Before anyone works under our raised lift table, a chock must block the roller in each of its two floor tracks. The empty table is then lowered until the rollers bear on the chocks. We need two per table, 600 a year.

The track is a steel flange 8 mm thick and 80 wide, lying on the floor, with a wall along its outer edge. The roller is 64 mm in diameter and 33 wide, and its middle runs 60 from the wall's outer face. A keep strip on the wall runs 1 mm above the stub of the roller's pin and holds the roller down. Its underside is 43 above the track, and it reaches 18 in from that face. A row of 13 mm holes goes through the flange, 28 from that face and 70 apart.

At the lowest setting each roller pushes along the track with 8 kN. The chock must not climb or tip, must fit by hand without tools, and must suit the front and the rear track, which are mirror images.

The roller should press the chock onto the track, so its ends slope back by 20°. The roller then touches the slope 21 mm above the track, and the push has a downward part of tan 20° = 0.36 of its 8 kN. The same 2.9 kN lifts the roller. That is more than the roller carries of the empty table, so it rises 1 mm to the keep strip, which stops it from climbing the chock. The block is 25 mm high, so that contact, then at 22 mm, lies on the flat of the slope and not on its top edge.

It is a piece of S235 flat bar, 110 mm long at the foot and 60 wide. It covers the full width of the roller. Sloping both ends lets one piece serve either track, turned end for end.

Two seats for 12 mm pegs are reamed from below, 70 apart to suit the holes. They sit 20 mm off the block's middle, because the hole row lies beside the roller's path. The seats are 17 deep, so a 24 mm peg stands out 7 and stays inside the 8 mm flange. If one peg takes all the load, its shear is 8000 / 113 = 71 N/mm². The push passes 32 mm beside the pegs, and its twist loads each of them sideways with 8000 × 32 / 70 = 3660 N, which brings the shear to 78 N/mm².

The model, in OpenSCAD:

```openscad
// Service prop. A chock that is pegged into a track behind the roller, and holds the empty table up. The roller presses it down by its bevel; bevelled at both ends, it suits either track. The origin is under the block's middle, on the track's surface; the track runs along x, and its wall lies toward -y.

$fn = 96;

eps = 0.01;

SIDES = [-1, 1];  // the two pegs, along x
PROP = [110, 60, 25];
PROP_BEVEL = 20;
PROP_IN = 48;  // from the wall's outer face to the block's middle
PEG_D = 12;
PEG_L = 24;
PEG_OUT = 7;
PEG_IN = 28;
PEG_PITCH = 70;

// The room of a stepped hole [diameter, depth], which ends in the drill's point.
module drilling(steps) {
    last = steps[len(steps) - 1];
    rotate_extrude()
        polygon([
            [0, -eps],
            for (i = [0 : len(steps) - 1])
                each [
                    [steps[i][0] / 2, i == 0 ? -eps : steps[i - 1][1]],
                    [steps[i][0] / 2, steps[i][1]]
                ],
            [0, last[1] + 0.3 * last[0]]
        ]);
}

PEGS = [for (s = SIDES) [s * PEG_PITCH / 2, PEG_IN - PROP_IN, 0]];
PEG_SEAT = [[PEG_D, PEG_L - PEG_OUT], [PEG_D - 0.3, PEG_L - PEG_OUT + 1]];  // reamed, drilled

long = PROP[0];
wide = PROP[1];
high = PROP[2];
top = long - 2 * high * tan(PROP_BEVEL);

difference() {
    rotate([90, 0, 0])
        linear_extrude(height = wide, center = true)
            polygon([[-long / 2, 0], [long / 2, 0], [top / 2, high], [-top / 2, high]]);
    for (at = PEGS)
        translate(at)
            drilling(PEG_SEAT);
}
```
